A reducer's crankshaft turns at 600 rpm and drives two discs in opposite 1.15 mm orbits through caged rollers that run directly on it, 25 mm inside and 10.2 mm wide, one set each side of a datum plane between the discs. Tapered bearings of 12 mm bore and 12 mm width end 23.7 mm either side of the datum, with a 1.4 mm washer inside each, and behind the rear one a gear ending 36 mm from the datum brings 4 N m, always at the same angle to the throws. The output face lies 33 mm in front, the rear limit is 39 mm, an emergency stop puts about 21 kN on a roller set and 17 N m on the gear, and 36,000 shafts are needed a year.

Rollers on the bare shaft need a hard skin over a tough core, so it is 16MnCr5: forged, turned about three axes, carburised and ground. The 25 mm eccentrics are separated by a 1.1 mm relief for the grinding wheel. The 22 mm waist there lies 0.35 mm inside both eccentrics, so the wheel doesn't touch it.

Journals are 12.01 mm for a light press, with 0.4 mm root radii. The gear sits on a 17-tooth involute spline of module 0.6. Its 11.76 mm tip lets the rear bearing slide over it. One tooth, in line with the front eccentric, is milled away, so a matching gear fits only one way.

A 9 mm neck in front gives the hob room to run out. At the stop it sees 16 × 17,000/(π × 9³) = 119 MPa of shear. The tail is masked in carburising and stays soft. A circlip groove holds the gear, and both ends keep their centre holes for grinding.

The part in CadQuery (millimetres):

```python
"""Crankshaft."""

from math import acos, cos, degrees, pi, radians, sin, tan
import cadquery as cq

ECCENTRICITY = 1.15
PRESSURE_ANGLE = 20
EDGE_BREAK = 0.3
ROOT_R = 0.4
JOURNAL_PRESS = 0.01
DRILL_POINT = 140
TAPER_D = 12
TAPER_W = 12
ECCENTRIC_D = 25
WASHER_T = 1.4
CLIP_SHAFT_D = 9
CLIP_GROOVE_D = 8.6
CLIP_GROOVE_W = 1.1
PLATE_T = 22.5
POST_H = 21
FACE = POST_H / 2 + PLATE_T
LENGTH = 72  # output face to the rear crank ends
JOURNAL_D = TAPER_D + JOURNAL_PRESS
CHEEK = POST_H / 2 - 0.2  # the thrust washers keep the cages off the carrier
JOURNAL_END = CHEEK + WASHER_T + TAPER_W
CRANK_TAIL = LENGTH - FACE
WAIST_D, RELIEF_W = 22, 1.1  # grinding relief between the eccentrics
SPLINE_MODULE, SPLINE_TEETH, SPLINE_SHIFT, NECK_D = 0.6, 17, 0.3, 9  # not carburised
SPLINE_D = SPLINE_MODULE * (SPLINE_TEETH + 2 + 2 * SPLINE_SHIFT)
MASTER_R, MASTER_W = 4.6, 1.6  # the flat in place of one tooth, which times the gear
CENTRE_HOLE_D, CENTRE_HOLE_DEPTH, CENTRE_CONE_D = 3.3, 4, 4.2  # 60 degree centres
CENTRE_GUARD_D, CENTRE_GUARD_DEPTH = 6.3, 0.3
GEAR_W = 7
GEAR_HUB_H = 5.3
GEAR_BACK = JOURNAL_END + GEAR_HUB_H + GEAR_W


def polar(radius, angle):
    return radius * cos(radians(angle)), radius * sin(radians(angle))


def rims(body, *corners):
    """The round edges of a body at the given (diameter, z)."""
    return body.edges("%CIRCLE").filter(
        lambda e: any(abs(e.radius() - d / 2) < 0.001 and abs(e.Center().z - z) < 0.001 for d, z in corners))


def point_length(d):
    return d / 2 / tan(radians(DRILL_POINT / 2))


def flank_angle(radius, module, teeth, shift=0, backlash=0):
    """Half the angle that an involute tooth takes up at a radius."""
    alpha, pitch_r = radians(PRESSURE_ANGLE), module * teeth / 2
    thickness = module * (pi / 2 + 2 * shift * tan(alpha)) - backlash
    roll = acos(min(1, pitch_r * cos(alpha) / radius))
    return degrees(thickness / 2 / pitch_r + tan(alpha) - alpha - tan(roll) + roll)


def tooth_gaps(plane, module, teeth, shift, backlash, tip_d):
    """All that lies round involute teeth that are hobbed in a blank of tip_d, the first on +X."""
    over_tip_r, root_r = tip_d / 2 + module / 10, module * (teeth / 2 + shift - 1.25)
    start_r = max(root_r, module * teeth / 2 * cos(radians(PRESSURE_ANGLE)))
    radii = [start_r + (over_tip_r - start_r) * (k / 5) ** 1.5 for k in range(6)]
    flank = [(r, flank_angle(r, module, teeth, shift, backlash)) for r in radii]
    foot, pitch = flank[0][1], 360 / teeth
    gaps = plane.circle(over_tip_r + module).moveTo(*polar(root_r, -foot))
    for k in range(teeth):
        turn = k * pitch
        rising = [polar(r, turn - a) for r, a in flank]
        falling = [polar(r, turn + a) for r, a in reversed(flank)]
        if start_r > root_r:
            gaps = gaps.lineTo(*rising[0])
        gaps = (
            gaps.spline(rising[1:], includeCurrent=True)
            .threePointArc(polar(over_tip_r, turn), falling[0])
            .spline(falling[1:], includeCurrent=True)
        )
        if start_r > root_r:
            gaps = gaps.lineTo(*polar(root_r, turn + foot))
        gaps = gaps.threePointArc(polar(root_r, turn + pitch / 2), polar(root_r, turn + pitch - foot))
    return gaps.close()


cone_end = CENTRE_GUARD_DEPTH + (CENTRE_CONE_D - CENTRE_HOLE_D) / 2 / tan(radians(30))
centre_hole = [(CENTRE_GUARD_D, 0), (CENTRE_GUARD_D, CENTRE_GUARD_DEPTH), (CENTRE_CONE_D, CENTRE_GUARD_DEPTH),
               (CENTRE_HOLE_D, cone_end), (CENTRE_HOLE_D, CENTRE_HOLE_DEPTH),
               (0, CENTRE_HOLE_DEPTH + point_length(CENTRE_HOLE_D))]
spline_top = GEAR_W - GEAR_BACK
section = [
    *[(d, JOURNAL_END - depth) for d, depth in reversed(centre_hole)], (JOURNAL_D, JOURNAL_END),
    # Journals with their root radii, neck and circlip groove
    (JOURNAL_D, CHEEK), (WAIST_D, CHEEK), (WAIST_D, -CHEEK), (JOURNAL_D, -CHEEK),
    (JOURNAL_D, -JOURNAL_END), (NECK_D, -JOURNAL_END), (NECK_D, spline_top), (SPLINE_D, spline_top),
    (SPLINE_D, -GEAR_BACK), (CLIP_GROOVE_D, -GEAR_BACK), (CLIP_GROOVE_D, -GEAR_BACK - CLIP_GROOVE_W),
    (CLIP_SHAFT_D, -GEAR_BACK - CLIP_GROOVE_W), (CLIP_SHAFT_D, -CRANK_TAIL),
    *[(d, depth - CRANK_TAIL) for d, depth in centre_hole],
]
crank = cq.Workplane("XZ").polyline([(d / 2, z) for d, z in section]).close().revolve(360, (0, 0), (0, 1))
crank = rims(crank, (JOURNAL_D, CHEEK), (JOURNAL_D, -CHEEK)).fillet(ROOT_R)
crank = rims(crank, (JOURNAL_D, JOURNAL_END), (JOURNAL_D, -JOURNAL_END),
             (SPLINE_D, -GEAR_BACK), (CLIP_SHAFT_D, -CRANK_TAIL)).chamfer(EDGE_BREAK)

# Opposed eccentrics
for x, z in ((ECCENTRICITY, RELIEF_W / 2), (-ECCENTRICITY, -CHEEK)):
    crank = crank.union(
        cq.Workplane("XY", origin=(x, 0, z)).circle(ECCENTRIC_D / 2).extrude(CHEEK - RELIEF_W / 2))
crank = rims(crank, (ECCENTRIC_D, CHEEK), (ECCENTRIC_D, -CHEEK)).chamfer(EDGE_BREAK)

# Spline, without the tooth that lies in line with the front eccentric
tail = cq.Workplane("XY", origin=(0, 0, -CRANK_TAIL))
gaps = tooth_gaps(tail, SPLINE_MODULE, SPLINE_TEETH, SPLINE_SHIFT, 0, SPLINE_D).extrude(CRANK_TAIL + spline_top)
master = cq.Workplane("XY", origin=(MASTER_R, 0, -CRANK_TAIL)).box(
    SPLINE_D, MASTER_W, CRANK_TAIL + spline_top, centered=(False, True, False))

result = crank.cut(gaps).cut(master)
```
